The last gear of a flap actuator turns its lead screw. Bearings elsewhere take the screw's thrust, so only torque comes through here.

- Seat on the screw: 5.94 mm round with two flats 4.44 mm apart, 3.6 mm long, between a shoulder and a retaining ring.
- A 13 mm locknut turns with the screw, 0.1 mm beyond the shoulder.
- On the ring's side another wheel passes within 0.3 mm of the seat's end and comes to 6.3 mm from the screw's axis.
- Driving pinion: 11 teeth, module 0.7, 20°, shift +0.35; centre distance 16.16 mm, with 0.06 mm of play in it.
- Housing: 26.7 mm across, round the screw.
- 0.9 N m in both directions at 240 rpm, in grease, -20 to 60 °C.
- 50,000 are needed each year.

With a locknut on one side and a wheel 0.3 mm away on the other, there is no room for a hub. The gear is a flat disc, 3.6 mm thick, which fills the seat between shoulder and ring.

The 16.1 mm nominal centre distance at module 0.7 makes 46 teeth together, so this gear has 35. With a shift of -0.35, to suit the pinion, it measures 25.4 mm over the tips and keeps 0.6 mm from the housing.

Torque enters the screw through a 6 mm hole with flats 4.5 mm apart. The press forms that hole together with the teeth, so there is no keyway to broach and no key to fit. The hole's four corners have radii of 0.2 mm, which leave the seat's sharp edges 0.018 mm clear. Radii of 0.5 mm would be easier on the press tool, but they overlap those edges by 0.006 mm, and the gear would bind on the screw.

Sintered steel, hardened and oiled, suits a shape with one level and straight walls. The teeth carry 0.9 N m / 12.25 mm = 73 N.

CAD program (build123d, mm):

```python
"""Output gear."""

from math import acos, cos, degrees, pi, radians, sin, tan
from build123d import *

OUTPUT = (35, 0.7, -0.35)
BACKLASH = 0.08
OUTPUT_W = 3.6
SEAT_D = 6
SEAT_FLATS = 4.5
CUT = Mode.SUBTRACT


def polar(r, angle):
    return r * cos(radians(angle)), r * sin(radians(angle))


def gear_outline(teeth, module, shift):
    """Involute teeth of 20 degrees, one of them on +x."""
    pitch, involute = teeth * module / 2, lambda a: tan(a) - a
    base, root = pitch * cos(radians(20)), pitch + module * (shift - 1.25)
    half = (module * (pi / 2 + 2 * shift * tan(radians(20))) - BACKLASH / 2) / (2 * pitch) + involute(radians(20))
    radii = [root + module * (0.1 + 2.15 * k / 5) for k in range(6)]
    flank = [(r, degrees(half - involute(acos(min(base / r, 1))))) for r in radii]
    with BuildSketch() as outline:
        with BuildLine():
            for k in range(teeth):
                at, step = k * 360 / teeth, 360 / teeth
                up, down = ([polar(r, at + side * a) for r, a in flank] for side in (-1, 1))
                Spline(*up)
                Line(up[-1], down[-1])
                Spline(*down)
                ThreePointArc(down[0], polar(root, at + step / 2), polar(radii[0], at + step - flank[0][1]))
        make_face()
    return outline.sketch


with BuildPart() as gear:
    extrude(gear_outline(*OUTPUT), OUTPUT_W, dir=(0, 0, 1))
    with BuildSketch():
        Circle(SEAT_D / 2)
        Rectangle(SEAT_D, SEAT_FLATS, mode=Mode.INTERSECT)
        fillet(vertices().filter_by(lambda v: abs(v.Y) > 1), 0.2)  # clears the seat's sharp edges
    extrude(amount=OUTPUT_W, mode=CUT)

result = gear.part
```
